This is the right wall of a lidded drawer chest that two people carry. Datum: middle of the chest's lower front edge; x right, y back, z up. Outer face at x = 300.

At x = 299.2 it meets the floor's flange (z = 0 to 14) and the tray's (z = 252 to 266). The back panel's inner face is at y = 259.2. A slide wall's front flange lies at x = 267.7 to 281.7, y = 0.8, z = 31 to 250.

The shut lid's side edge, 2.4 mm thick with its outer face at x = 298.4, must land at z = 306. Its front edge comes down at y = 0 to 2.4. Dust must stay out. A lid stay pivots on a 4 mm rivet at y = 191.3, z = 284.3.

A carry handle sits outside, on 4 mm rivets at y = 104 and 156, z = 234, and at y = 99 and 161, z = 191, with a stiffener behind. It lifts 260 N, 54 mm out. We build 20,000 chests a year.

The upper edge shapes this wall. The sheet turns in by 10 mm at z = 306, which gives the lid a shoulder to land on. It then rises 6 mm as a lip inside the lid, so dust has to climb over it. The lip stands 6 mm clear of the lid's edge and is hemmed, because hands reach over it into the tray. It starts 10 mm back, behind the lid's front edge.

The front edge turns in by 31 mm to form the face of the post, in front of the slide wall's flange. A 14 mm rear flange takes the back panel. The slide wall boxes this flange in, where no spot gun reaches, so it is plug welded through 6 mm holes in the panel.

All this folds from one blank of 0.8 mm DC01, which is spot welded at its other joints and then powder coated.

Five 4.3 mm holes take the stay's rivet and the handle's four. Lifting puts 14 Nm on the handle, so its rivets also pass through the stiffener, which spreads the load.

CAD program (CadQuery, mm):

```python
"""Chest right side."""

import math

import cadquery as cq

T = 0.8
B = 2 * T  # outside radius of a bend: the inside radius is one thickness
LAP, HEM = 14, 4.5  # rear flange, for plug welds; hem on the edges that hands meet
RIVET_HOLE = 4.3
SIDES = (-1, 1)
CH_W = 600
CH_D = 260
CH_H = 306
SHOULDER, LIP = 10, 6
LID_OPEN = 95
KNUCKLE = 3.4
HINGE_Y = CH_D + KNUCKLE / 2 + 0.1
SHALLOW = (509, 222, 41, 20)
SLIDE_T = 13.2
CH_OPEN = SHALLOW[0] / 2 + SLIDE_T


def lid_open(y, z):
    """A point of the shut lid, from its hinge, as (y, z) in the chest with the lid open."""
    a = math.radians(-LID_OPEN)
    return (
        HINGE_Y + y * math.cos(a) - z * math.sin(a),
        CH_H + y * math.sin(a) + z * math.cos(a),
    )


def down_link(point, angle):
    """The lower end of a stay link that hangs from the point."""
    a = math.radians(angle)
    return point[0] - LINK_L * math.cos(a), point[1] - LINK_L * math.sin(a)


LINK_L = 66
KNEE_OVER = 5
STAY_ANGLE = 43.5
LID_RIVET = (-71, 19)  # from the hinge, with the lid shut
STAY_HEAD = lid_open(*LID_RIVET)
KNEE = down_link(STAY_HEAD, STAY_ANGLE + KNEE_OVER / 2)
STAY_FOOT = down_link(KNEE, STAY_ANGLE - KNEE_OVER / 2)
BAIL_Z = 210
PLATE_HOLES = [(s * x, y) for s in SIDES for x, y in ((26, 24), (31, -19))]

x, y = CH_W / 2, CH_D - T

# front flange
front = (
    cq.Workplane("XY")
    .moveTo(CH_OPEN + B, 0)
    .lineTo(x - B, 0)
    .tangentArcPoint((B, B))
    .lineTo(x, CH_D / 2)
    .lineTo(x - T, CH_D / 2)
    .lineTo(x - T, B)
    .tangentArcPoint((-T, -T))
    .lineTo(CH_OPEN + B, T)
    .close()
    .extrude(CH_H - B)
)

# rear flange
rear = (
    cq.Workplane("XY", origin=(0, 0, 2 * B))
    .moveTo(x, B)
    .lineTo(x, y - B)
    .tangentArcPoint((-B, B))
    .lineTo(x - LAP, y)
    .lineTo(x - LAP, y - T)
    .lineTo(x - B, y - T)
    .tangentArcPoint((T, -T))
    .lineTo(x - T, B)
    .close()
    .extrude(CH_H - 3 * B)
)

# wall, shoulder and lip
lip_x, lip_z = x - SHOULDER, CH_H + LIP
wall = (
    cq.Workplane("XZ", origin=(0, B, 0))
    .moveTo(x, 0)
    .lineTo(x, CH_H - B)
    .tangentArcPoint((-B, B))
    .lineTo(lip_x + T, CH_H)
    .tangentArcPoint((-T, T))
    .lineTo(lip_x, lip_z - B)
    .lineTo(lip_x - T, lip_z - B)
    .lineTo(lip_x - T, CH_H + T)
    .tangentArcPoint((B, -B))
    .lineTo(x - B, CH_H - T)
    .tangentArcPoint((T, -T))
    .lineTo(x - T, 0)
    .close()
    .extrude(-(y - 2 * B))
)

# the lip's upper edge, turned over
hem_start = SHOULDER + 2 * B
hem = (
    cq.Workplane("XZ", origin=(0, hem_start, 0))
    .moveTo(lip_x, lip_z - 2 * B)
    .lineTo(lip_x, lip_z - 1.5 * T)
    .tangentArcPoint((-3 * T, 0))
    .lineTo(lip_x - 3 * T, lip_z - HEM)
    .lineTo(lip_x - 2 * T, lip_z - HEM)
    .lineTo(lip_x - 2 * T, lip_z - 1.5 * T)
    .tangentArcPoint((T, 0))
    .lineTo(lip_x - T, lip_z - 2 * B)
    .close()
    .extrude(-(y - B - hem_start))
)

# the lip starts behind the lid's front edge
notch = cq.Workplane("XY", origin=(lip_x, 0, CH_H)).box(B, 2 * SHOULDER, 2 * LIP)

rivet_holes = (
    cq.Workplane("YZ")
    .pushPoints([STAY_FOOT] + [(CH_D / 2 + u, BAIL_Z + v) for u, v in PLATE_HOLES])
    .circle(RIVET_HOLE / 2)
    .extrude(CH_W)
)

result = front.union(rear).union(wall).union(hem).cut(notch).cut(rivet_holes)
```
